Four of these hold the landing legs of a spray drone under its 1.5 mm thick body plate. Each grips a level 18 mm tube whose axis is 32 mm below the plate and which has a level 4.5 mm cross hole for an M4 bolt; from above come M4 screws 9.5 mm to each side of the tube's axis, at the socket's middle and 10 mm before and behind it. A side push of 100 N on the skid, 454 mm below the tube, is shared by two sockets, the edge of a belly cover lies 16 mm from the tube's axis on the inner side, mud and spray reach everything, and the yearly number is 1,200.

Seen along the tube, the socket has one section from end to end, so it is extruded in 6063-T6 and cut to 34 mm. A year takes 41 m of profile.

A 24 mm block surrounds the tube with a bore of 18.3 mm, which slides on easily. A 3 mm slit below lets the cross bolt close it; taking up 0.3 mm of play needs 0.9 mm of the slit. The bolt also runs through the tube, so the leg can't turn or slide.

A 7 mm web joins the block to a flange 28 mm wide and 7 mm thick, with six M4 threads. The flange stays 2 mm clear of the belly's edge. The web is the weak section: 50 N at 479 mm gives 24 N m, and 24,000 / (34 x 7² / 6) = 86 MPa, about half the yield. Fillets of 2 mm ease its corners.

CAD program (CadQuery, mm):

```python
"""Leg socket."""

import cadquery as cq

ARM_Z = 520
CLEAR = {3: 3.4, 4: 4.5, 5: 5.5, 6: 6.6}
PLATE_T = 1.5
PLATE_GAP = 47
LOWER_TOP = ARM_Z - PLATE_GAP / 2
LOWER_Z = LOWER_TOP - PLATE_T
LEG_D = 18
RAIL_Z = 463
LEG_SOCKET_L = 34
LEG_SOCKET_D = 24
LEG_SOCKET_PLAY = 0.3
LEG_SLIT = 3
LEG_FLANGE_W, LEG_FLANGE_T, LEG_WEB, LEG_SCREW = 28, 7, 7, (9.5, 10)
LEG_SCREWS = [(sx * LEG_SCREW[0], sy * LEG_SCREW[1]) for sx in (1, -1) for sy in (1, -1)]
BRACE_SCREWS = [(s * LEG_SCREW[0], 0) for s in (1, -1)]

top = LOWER_Z - RAIL_Z

web = cq.Workplane("XY").box(LEG_WEB, LEG_SOCKET_L, top, centered=(True, True, False))
flange = cq.Workplane("XY", origin=(0, 0, top - LEG_FLANGE_T)).box(
    LEG_FLANGE_W, LEG_SOCKET_L, LEG_FLANGE_T, centered=(True, True, False)
)
bore = (
    cq.Workplane("XZ")
    .circle((LEG_D + LEG_SOCKET_PLAY) / 2)
    .extrude(LEG_SOCKET_L, both=True)
)
screws = (
    cq.Workplane("XY", origin=(0, 0, top))
    .pushPoints(LEG_SCREWS + BRACE_SCREWS)
    .circle(2)
    .extrude(-(LEG_FLANGE_T + 1))
)
cross_hole = cq.Workplane("YZ").circle(CLEAR[4] / 2).extrude(LEG_SOCKET_D, both=True)
slit = cq.Workplane("XY", origin=(0, 0, -LEG_SOCKET_D)).box(
    LEG_SLIT, LEG_SOCKET_L, LEG_SOCKET_D, centered=(True, True, False)
)

socket = (
    cq.Workplane("XY")
    .box(LEG_SOCKET_D, LEG_SOCKET_L, LEG_SOCKET_D)
    .edges("|Y")
    .fillet(6)
    .union(web)
    .union(flange)
)
# web corners, at the socket and under the flange
socket = (
    socket.edges("|Y")
    .edges(
        cq.selectors.BoxSelector(
            (-LEG_WEB / 2 - 0.5, -1, LEG_SOCKET_D / 2 - 1),
            (LEG_WEB / 2 + 0.5, 1, top - LEG_FLANGE_T + 1),
        )
    )
    .fillet(2)
)

result = socket.cut(bore).cut(screws).cut(cross_hole).cut(slit)
```
